A belt lifts the arm of a take-out robot, and this upright bracket holds the belt's reducer behind the head. Take x backward from the front of the 15 mm head plate and z up, with the bracket across y, centred on y −59.

The reducer has a 68 mm pilot and four M6 threads, 16 deep, on an 80 circle. Its axis lies at x 67, z 31. It arrives with its belt pulley already fitted, 66.2 mm over the flanges, and the pulley must pass through. Belt pull reaches 4200 N toward the head, at y −95, and torque 64 N m. M6 screws come through the head plate at z −48, 48 and 88, and reach 12 mm past it. From a shelf whose top is at z −62, two more come up by 13 mm at x 60 and 100. A sheet cover, whose inner faces lie at x 120 and z 109, needs four M4 threads at y −61: on top at x 50 and 95, and behind at z −25 and 80. The yearly number is 300.

Belt pull presses this bracket against the head plate, so a flat plate standing edge-on to it takes the pull in compression. The belt runs 36 mm to one side, which adds 4200 x 0.036 = 150 N m of bending: about 60 MPa beside the bore. Where the bracket meets the head plate, three M6 screws hold that bending on a lever of only 6 mm, so they need full preload, and the joint needs a test. It is S235, 12 mm thick and 105 x 171 mm: a laser blank, bored for the reducer on the mill. Its edges toward the head and the shelf are cut 1 mm over and milled square in the same clamping: a laser can leave a 12 mm edge 0.1 mm out of square, which would tilt the pulley by half a degree.

The pilot bore goes right through at 68 mm, which lets the 66.2 mm pulley pass with the reducer. The pulley can therefore be keyed and screwed to its shaft on the bench. Four M6 x 25 screws come from the pulley's side and enter the reducer by 13 mm.

The plate's own threads are all in its edges, cut in a jig: three M6 toward the head, two M6 below, and four M4 behind and on top for the cover. An M6 in a 12 mm edge leaves 3 mm of wall on each side. At 64 N m, each reducer screw has to hold 64 / 0.04 / 4 = 400 N by friction. The pilot has play in its bore, so the belt's pull adds 4200 / 4 = 1050 N, at most 1450 N together. At a friction of 0.15 that takes 9.7 kN of preload, which an M6 of class 12.9 gives.

The part in OpenSCAD (millimetres):

```openscad
// Drive plate.

$fn = 96;
eps = 0.01;

// x to the rear, y from the pulley toward the reducer, z up
PITCH = [[4, 0.7], [6, 1]];
CLEARANCE_6 = 6.6;
REDUCER_90_PILOT = 68;
REDUCER_90_PCD = 80;
REDUCER_SEAT = 12;
PILOT_PLAY = 0.03;
LEAD_IN = 1;
SHEET = 2;
HEAD_T = 15;
NOSE_TOP = -74;
BRACE_Y = [-65, -53];  // both faces of this plate
SHELF_T = 12;
SHELF_X = 122;
DRIVE_TOP = 109;
LIFT_PULLEY_AT = [67, 31];
IDLER_Z = 68;
IDLER_BAR = [23, 208];
BRACE_MID = (BRACE_Y[0] + BRACE_Y[1]) / 2;
CORNER_R = 3;

// Blind tapped hole, down from under the screw's head, with room under the screw and under the tap.
module tap(d, length, grip) {
    pitch = lookup(d, PITCH);
    end = ceil(length + 2 * pitch);
    bottom = ceil(end + 2 * pitch);
    translate([0, 0, -end])
        cylinder(d = d, h = end - grip + eps);
    translate([0, 0, -bottom])
        cylinder(d = d - pitch, h = bottom - end + eps);
}

// A bore for a pilot, down from z = 0, with a lead-in at its mouth.
module seat(d, depth) {
    rotate_extrude($fn = 240)
        polygon([
            [0, eps],
            [d / 2 + LEAD_IN + eps, eps],
            [d / 2, -LEAD_IN],
            [d / 2, -depth - eps],
            [0, -depth - eps]
        ]);
}

module blank() {
    x = [HEAD_T, SHELF_X - SHEET];
    z = [NOSE_TOP + SHELF_T, DRIVE_TOP];
    translate([0, BRACE_Y[1], 0])
        rotate([90, 0, 0])
            linear_extrude(BRACE_Y[1] - BRACE_Y[0])
                offset(r = CORNER_R)
                    offset(delta = -CORNER_R)
                        translate([x[0], z[0]])
                            square([x[1] - x[0], z[1] - z[0]]);
}

module reducer_mount() {
    translate([LIFT_PULLEY_AT[0], BRACE_Y[1], LIFT_PULLEY_AT[1]])
        rotate([-90, 0, 0]) {
            seat(REDUCER_90_PILOT + PILOT_PLAY, REDUCER_SEAT);
            for (a = [45 : 90 : 315])
                rotate([0, 0, a])
                    translate([REDUCER_90_PCD / 2, 0, -REDUCER_SEAT - eps])
                        cylinder(d = CLEARANCE_6, h = REDUCER_SEAT + 2 * eps);
        }
}

module brace_screws() {
    for (z = [20 - IDLER_Z, IDLER_Z - 20, IDLER_Z + 20])
        translate([-IDLER_BAR[0], BRACE_MID, z])
            rotate([0, -90, 0])
                tap(6, 50, IDLER_BAR[0] + HEAD_T);
}

module drive_foot_screws() {
    for (x = [60, 100])
        translate([x, BRACE_MID, NOSE_TOP])
            rotate([180, 0, 0])
                tap(6, 25, SHELF_T);
}

module drive_cover_screws() {
    for (x = [50, 95])
        translate([x, BRACE_MID - 2, DRIVE_TOP + SHEET])
            tap(4, 10, SHEET);
    for (z = [-25, 80])
        translate([SHELF_X, BRACE_MID - 2, z])
            rotate([0, 90, 0])
                tap(4, 10, SHEET);
}

difference() {
    blank();
    reducer_mount();
    brace_screws();
    drive_foot_screws();
    drive_cover_screws();
}
```
